This is the positive contact for a single AA cell in an open plastic cradle. A spring at the other end presses the cell against it with 5.1 N.

It sits in the cradle's end wall, which is 1.25 mm thick at the cell's axis. There the wall has a 4.7 mm round hole, open upward through a throat 4.3 mm wide. The cell's knob should stop about 0.6 mm in front of the wall. Behind the wall there is free space.

A child pushes the contact in from above, then threads the bare end of a 1.2 mm lead into it and twists it tight. There is no solder. Current is 0.46 A at the rated load and 1.25 A with the motor stalled. Dry rooms, many cell changes, 200,000 a year.

One length of 0.6 mm spring steel wire can be contact, clip and lead eye, so there is nothing to join. It is wound on a wire former and nickel plated against tarnish.

In front lies a flat spiral of four turns, about 9.9 mm across. The wall backs it, so the cell's 5.1 N hardly bends it, and its one wire thickness sets the 0.6 mm stop.

A neck 4.6 mm across passes through the wall. It must squeeze through the 4.3 mm throat and then sits in the 4.7 mm hole. Behind the wall the wire widens into a coil that leaves a gap of only 1.0 mm to the spiral. On a 1.25 mm wall it pinches by 0.25 mm, which keeps the contact from rattling or turning while the lead is twisted.

The tail rises into an eye about 2.5 mm wide inside, enough for the lead. The wire's end there is turned inward, away from fingers. The front end is not: it lies at the rim of the spiral, within a child's reach whenever the cradle is empty, and cut square it would have a sharp edge. So the edges of both ends are rounded by 0.2 mm, ahead of the plating.

The part in build123d (millimetres):

```python
"""Terminal. Z lies along the cell's axis and points away from the cell, X is up in the cradle, and z = 0 is the middle of the spiral's wire.

The lists give the wire's radius and z at each half turn, and BUTTON_TURNS counts half turns too.
"""

from build123d import *

WIRE_D, NECK_R, WALL_GRIP = 0.6, 2, 1.6
COIL_TAIL = [(NECK_R, 0), (NECK_R, WALL_GRIP / 2), (NECK_R, WALL_GRIP), (3.6, WALL_GRIP), (3.6, WALL_GRIP), (2.4, 2.5), (2, 3.2), (2, 3.2), (1.1, 3.2)]
BUTTON_TURNS, BUTTON_STEP = 8, 0.35  # the plus terminal is a flat spiral that the wall backs
TERMINAL_TURNS = [(NECK_R + k * BUTTON_STEP, 0) for k in range(BUTTON_TURNS, 0, -1)] + COIL_TAIL
turns = TERMINAL_TURNS

with BuildPart() as wire:
    for k, ((r0, z0), (r1, z1)) in enumerate(zip(turns, turns[1:])):
        way, radius = (-1) ** k, (r0 + r1) / 2
        centre = way * (r0 - radius)
        with BuildSketch(Plane.XZ):
            with Locations((way * r0, z0)):
                Circle(WIRE_D / 2)
        if z0 == z1:
            revolve(axis=Axis((centre, 0, 0), (0, 0, 1)), revolution_arc=180)
        else:
            sweep(path=Pos(centre, 0, z0) * Rot(0, 0, 180 * k) * Edge.make_helix(2 * (z1 - z0), z1 - z0, radius), is_frenet=True)
    # The wire's two ends are its only flat faces; their edges are rounded for the child's fingers
    fillet(wire.faces().filter_by(GeomType.PLANE).edges(), 0.2)

result = wire.part
```
